Three of these cranks carry a shaker's platform round a 2 mm circle at 1,500 rpm, so 6,000 are needed a year, and their 1 mm throws must be alike within 0.02 mm or the carrier binds. With z = 0 at the top of the base's upper bearing, each runs in 608 bearings (8 x 22 x 7 mm) at z -24 to -17 and -7 to 0 in the base and 36 to 43 in the carrier, which must lift off for a new belt; a wave washer and a shim, 1 mm together, press on each outermost bearing. A counterweight and, on one shaft, a pulley, both bored 14.03 mm, slide on from above, with M4 set screws on the throw's side at z 26 and 11, and the full platform of 2.5 kg pulls with 2.5 x 157² x 0.001 = 62 N.

The throw must repeat from shaft to shaft, so each is turned from 14 mm C45 bar, its crank end in offset jaws, and both journals are ground.

The upper base bearing fixes the shaft's height. There the journal is 8.004 mm, a press fit. Elsewhere it is 7.992 mm, so the carrier slides off and the washers can push their bearings home. The shoulders are 11 mm across and touch only the inner rings. Reliefs of 7.6 mm let the grinding wheel run out, and grooves of the same diameter take circlips behind the shims.

The bar's full 14 mm remains between z 5 and 32 for the hubs. The crank's neck reaches 5.5 + 1 = 6.5 mm from the main axis, inside the 7 mm radius, so both hubs pass over it. Two flats, 1 mm deep and 4.2 mm wide, set the hubs' height and angle.

If one shaft took all 62 N, the relief at the base's upper bearing would see 62 x 40 / 43 = 58 MPa, which C45 carries easily.

The model, in CadQuery:

```python
"""Eccentric shaft. z = 0 is the shoulder on the base's upper bearing; the crank journal lies toward +x."""

import cadquery as cq

RIM = 10
THROW = 1  # half the orbit
BORE = 8
RACE = 7
TIGHT, SLIDING = BORE + 0.004, BORE - 0.008  # ground: k5 where a bearing locates its shaft; g5 elsewhere, so that the carrier lifts off for a new belt
WAVE, SHIM, SHAFT_CLIP = 0.5, 0.5, 0.8  # bearing, shim and clip come 0.1 under size together: at 0.6 a wave washer presses its bearing home with 25 N
LAND = 3
SHAFT_GROOVE_D, SHAFT_GROOVE_W, SHAFT_END = 7.6, 0.9, 2  # DIN 471
BASE_H = 36
SLEEVE_L = 10
SEAT_DEPTH = LAND + 2 * RACE + SLEEVE_L
SHAFT_D, STEP_D, STEP_L, SHAFT_L, NECK_L, FLAT_X, FLAT_W = 14, 11, 5, 36, 4, 6, 4.2
WEIGHT_T = 8
WEIGHT_Z = 67
HUB_H = 8
PULLEY_Z = 52
SHEET = 2
FLOOR = RIM + SHEET
BASE_TOP = FLOOR + BASE_H
SHAFT_Z = BASE_TOP - LAND
FLATS = [PULLEY_Z + HUB_H / 2 - SHAFT_Z, WEIGHT_Z + WEIGHT_T / 2 - SHAFT_Z]  # each takes a set screw's tip, and so sets its hub's height
JOURNALS = [length + WAVE + SHIM + SHAFT_CLIP - SHAFT_GROOVE_W for length in (SEAT_DEPTH - LAND, RACE)]  # from shoulder to groove, whose far flank takes the clip: in the base, and the crank


def journal(length):
    """A bearing journal up from z = 0, with the wheel's relief and a DIN 471 groove."""
    groove = ring(STEP_D, SHAFT_GROOVE_D, SHAFT_GROOVE_W)
    return (
        cq.Workplane("XY")
        .circle(SLIDING / 2)
        .extrude(length + SHAFT_END)
        .faces(">Z")
        .chamfer(0.3)
        .cut(groove)
        .cut(groove.translate((0, 0, length)))
    )


def ring(outside, bore, height):
    return cq.Workplane("XY").circle(outside / 2).circle(bore / 2).extrude(height)


def cylinder(diameter, height, x, z):
    return cq.Workplane("XY", origin=(x, 0, z)).circle(diameter / 2).extrude(height)


flats = (
    cq.Workplane("XY")
    .pushPoints([(FLAT_X, 0, z) for z in FLATS])
    .box(2, SHAFT_D, FLAT_W, centered=(False, True, True))
)

shaft = (
    journal(JOURNALS[0])
    .rotate((0, 0, 0), (0, 1, 0), 180)
    .union(cylinder(TIGHT, RACE - SHAFT_GROOVE_W, 0, -RACE))
    .union(cylinder(STEP_D, STEP_L, 0, 0))
    .union(cylinder(SHAFT_D, SHAFT_L - NECK_L - STEP_L, 0, STEP_L))
    .union(cylinder(STEP_D, NECK_L, THROW, SHAFT_L - NECK_L))
    .union(journal(JOURNALS[1]).translate((THROW, 0, SHAFT_L)))
    .cut(flats)
)

result = shaft
```
